- The outer plate of a hand-worked cover that shuts a hot-air vent on a furnace.
- It closes against the end of a pipe, 108 mm outside and 104 inside, which stands 32 mm out of the casing.
- A thin stainless sleeve, 102 mm outside, is welded to its back, on centre, and slides in the pipe.
- An M16 screw passes through the centre with a nut on either side. It carries a plug of insulation behind the plate.
- The operator turns the cover by 30 degrees and pulls it out by 200 mm, in gloves.
- Air pressure pushes it outward with 10 N.
- The plug keeps the heat from it.
- 30 a year.

With insulation behind it, the plate needs no heat-resistant steel. It is a plain disc of S235, cut from plate and painted once the sleeve is welded on.

The diameter is 134 mm. That covers the pipe's end and overhangs it by 13 mm all round. As the pipe stands 32 mm out of the casing, gloved fingers can reach behind this edge to turn and draw the cover.

The thickness is 6 mm. The 10 N of air pressure would allow thin sheet, but the plate must stay flat against the pipe while a sleeve is welded on and two M16 nuts are tightened against it.

The only hole is the central one, 17 mm for the M16 screw. A separate handle isn't needed, so there is nothing else to cut or weld on the front.

The model, in FreeCAD:

```python
"""Vent cover."""

import FreeCAD as App
import Part
from FreeCAD import Vector

VENT_COVER_D = 134
VENT_COVER_T = 6

d = VENT_COVER_D
hole = 17
h = VENT_COVER_T

cover = Part.makeCylinder(d / 2, h)
bore = Part.makeCylinder(hole / 2, h)

result = cover.cut(bore)
Part.show(result)
```
